- Holds 10 litres of crop spray under a drone, and carries its battery and pump.
- Datum: ground below the centre, z up, -y forward.
- Hung by four M5 screws from below at (±120, ±44.7, 203).
- Battery tray, 126 x 201 mm: M3 at x = ±45, y = -98 and 58, z = 215. The battery's underside is at z = 220.5, on tray and pad; it slides out forward after a 7.5 mm lift, and its bed must drain.
- Straps: M4 at x = ±96, y = -45 and 30, z = 249.
- Under the floor: pump, M4 at 62 x 38 mm; flow meter, two M3.
- Filler neck in a 50 mm hole, outlet neck in a 20 mm hole, both welded on.
- Room: 277 mm between the leg clamps.
- At most 0.3 litre left at 10 degrees of lean.
- Landing: three times the weight of liquid and 3.9 kg battery. Sun. 300 a year.

A closed hollow shape at 300 a year suits rotational moulding, whose tools are cheap. HDPE resists crop sprays, and necks of the same plastic weld to it. It must be a UV-stabilised grade, as plain HDPE turns brittle in the sun. The wall is 3 mm. Threaded brass inserts are moulded in at every screw, with the wall wrapped round them.

The tank is 272 mm wide and 420 mm long, for an estimated 10.4 litres. Its floor falls 8 degrees from the front to a sump at y = 60 to 104, and also from the rear and both sides. The outlet is in the sump's middle. I estimate 0.2 litre left at 10 degrees, still to be tested.

The battery lies in a well in the top. The well's front sill is at z = 227, low enough for the lifted pack to pass. A 44 mm wide gutter cuts through the sill and falls forward by 1 degree, so the bed drains.

Four side pockets give the hanging screws level ledges at z = 203, where the mould also parts. Outer corners have a 14 mm radius, so the plastic flows into them evenly.

The model, in build123d:

```python
"""Tank."""

import functools
import math
from build123d import *

LEG_Y = 64
HANGER_R = 13
TAB_X = 120
TAB_T = 12.7
TAB_Y = LEG_Y - HANGER_R - TAB_T / 2
TANK_WALL, TANK_R, TANK_TOP, TANK_LEDGE, TANK_REAR = 3, 14, 249, 203, 245
SUMP_Y, SUMP_L, SUMP_Z, FLOOR_FALL, FLOOR_FRONT = 82, 44, 84, 8, -95
FLOOR_RISE = (SUMP_Y - SUMP_L / 2 - FLOOR_FRONT) * math.tan(math.radians(FLOOR_FALL))
TANK_FRONT = [(54, SUMP_Z), (136, 166), (136, 226), (110, TANK_TOP)]
TANK_SIDE = [(-175, 142), (FLOOR_FRONT, SUMP_Z + FLOOR_RISE), (SUMP_Y - SUMP_L / 2, SUMP_Z), (SUMP_Y + SUMP_L / 2, SUMP_Z), (TANK_REAR, 120),
             (TANK_REAR, TANK_TOP), (-70, TANK_TOP), (-175, 222)]
TANK_PLAN = [(54, -175), (136, -85), (136, 75), (104, TANK_REAR - 45), (62, TANK_REAR)]
TANK_FACETS = [((112, -85, 141), (2, -1, -2.2)), ((110, 55, TANK_TOP), (1, 0.3, 1.15))]
WELL_Y, WELL_W, WELL_L, WELL_Z, WELL_SLOPE, TANK_EDGE = -20, 136, 207, 215, 18, 6
SILL_Z, GUTTER_W, GUTTER_Y, GUTTER_Z, GUTTER_FALL = 227, 44, 60, 211, 1
POCKET_X, POCKET_W = 106, 36
FILLER_Y = 180
FILLER_HOLE = 50
OUTLET_HOLE = 20
FLOOR = Pos(0, SUMP_Y - SUMP_L / 2, SUMP_Z) * Rot(-FLOOR_FALL, 0, 0)       # under the front part of the floor, y from the sump
PUMP_Y = -80
PUMP_FEET = [(x, y) for x in (-31, 31) for y in (22, 60)]
METER_AT = (-55, -125)
METER_FEET = [(19, 0), (0, -19)]
TRAY_SCREWS = [(x, y) for x in (-45, 45) for y in (-78, 78)]
STRAP_Y = (-45, 30)
ANCHOR_X = 96
INSERT_WALL, FLIP = 1.5, Rot(180, 0, 0)
INSERTS = {"tab": (5, 9, [Pos(s * TAB_X, y, TANK_LEDGE) * FLIP for s in (1, -1) for y in (-TAB_Y, TAB_Y)]),
           "pump": (4, 8, [FLOOR * Pos(x, PUMP_Y + y) * FLIP for x, y in PUMP_FEET]),
           "meter": (3, 7, [FLOOR * Pos(*METER_AT) * Pos(x, y) * FLIP for x, y in METER_FEET]),
           "tray": (3, 7, [Pos(x, WELL_Y + y, WELL_Z) for x, y in TRAY_SCREWS]),
           "strap": (4, 8, [Pos(s * ANCHOR_X, y, TANK_TOP) for y in STRAP_Y for s in (1, -1)])}
DOWN = (Align.CENTER, Align.CENTER, Align.MAX)
CUT = Mode.SUBTRACT


def mirrored(half):
    """An outline from its right half."""
    return [*half, *[(-x, y) for x, y in reversed(half)]]


def outline(points, plane=Plane.XY, radius=0, inset=0):
    """A sketch of a polygon, set in and with round corners if asked."""
    area = sum(a[0] * b[1] - a[1] * b[0] for a, b in zip(points, [*points[1:], points[0]]))
    with BuildSketch(plane) as sketch:
        Polygon(*(points if area > 0 else points[::-1]), align=None)
        if inset:
            offset(amount=-inset, kind=Kind.INTERSECTION)
        if radius:
            fillet(sketch.vertices(), radius)
    return sketch.sketch


def hole(d, depth=None):
    """A plain hole down from the current locations; through, if it has no depth."""
    Cylinder(d / 2, depth or 600, align=DOWN if depth else Align.CENTER, mode=CUT)


def tank_hull(inset):
    with BuildPart() as hull:
        extrude(outline(mirrored(TANK_FRONT), Plane.XZ, inset=TANK_R), 300, both=True)
        extrude(outline(TANK_SIDE, Plane.YZ, inset=TANK_R), 300, both=True, mode=Mode.INTERSECT)
        extrude(outline(mirrored(TANK_PLAN), inset=TANK_R), 300, mode=Mode.INTERSECT)
        for (x, y, z), (u, v, w) in TANK_FACETS:
            for s in (1, -1):
                split(bisect_by=Plane((s * x, y, z), z_dir=(s * u, v, w)).offset(-TANK_R), keep=Keep.BOTTOM)
        offset(amount=TANK_R - inset, kind=Kind.ARC)
    return hull.part


def tank_hollow(plane, width, length, slope, grow):
    """A recess with round corners and sloping sides, open toward the plane's normal."""
    with BuildPart() as hollow:
        with BuildSketch(plane.offset(TANK_EDGE)):
            Rectangle(width - 2 * TANK_EDGE, length - 2 * TANK_EDGE)
        extrude(amount=110, taper=-slope)
        offset(amount=TANK_EDGE + grow, kind=Kind.ARC)
    return hollow.part


FILLER = Pos(0, FILLER_Y, TANK_TOP)
OUTLET = Pos(0, SUMP_Y, SUMP_Z) * FLIP
INSERT_PLACES = {use: places for use, (_, _, places) in INSERTS.items()}


@functools.cache
def tank_body(inset):
    """The tank as a solid: its outside, or the room that lies a wall further in."""
    hull = tank_hull(TANK_EDGE)
    well = tank_hollow(Plane((0, WELL_Y, WELL_Z)), WELL_W, WELL_L, WELL_SLOPE, TANK_EDGE)
    sill = tank_hollow(Plane((0, WELL_Y - WELL_L / 2 - 30, SILL_Z)), WELL_W, 100, WELL_SLOPE, TANK_EDGE)
    gutter = tank_hollow(Plane(Pos(0, GUTTER_Y, GUTTER_Z) * Rot(GUTTER_FALL, 0, 0) * Pos(0, -140)), GUTTER_W, 280, WELL_SLOPE, TANK_EDGE)
    pockets = [tank_hollow(Plane((s * (POCKET_X + 30), y, TANK_LEDGE), x_dir=(1, 0, 0), z_dir=(0, 0, -1)), 60, POCKET_W, 3, TANK_EDGE)
               for s in (1, -1) for y in (-TAB_Y, TAB_Y)]
    pins = []
    for use, (d, length, _) in INSERTS.items():
        with BuildPart() as pin:
            Cylinder(d / 2 + INSERT_WALL + inset, length + INSERT_WALL + inset, align=DOWN)
            if inset:
                fillet(pin.edges().sort_by(Axis.Z)[0], inset)
        pins += [place * pin.part for place in INSERT_PLACES[use]]
    with BuildPart() as body:
        add(hull)
        add([well, sill, gutter, *pockets], mode=CUT)
        offset(amount=TANK_EDGE - inset, kind=Kind.ARC)       # rounds the rims of well and pockets
        add(pins, mode=CUT)
    return body.part


outside, room = tank_body(0), tank_body(TANK_WALL)
with BuildPart() as tank:
    add(outside)
    add(room, mode=CUT)
    with Locations(FILLER):
        hole(FILLER_HOLE, 2 * TANK_WALL)
    with Locations(OUTLET):
        hole(OUTLET_HOLE, 2 * TANK_WALL)

result = tank.part
```
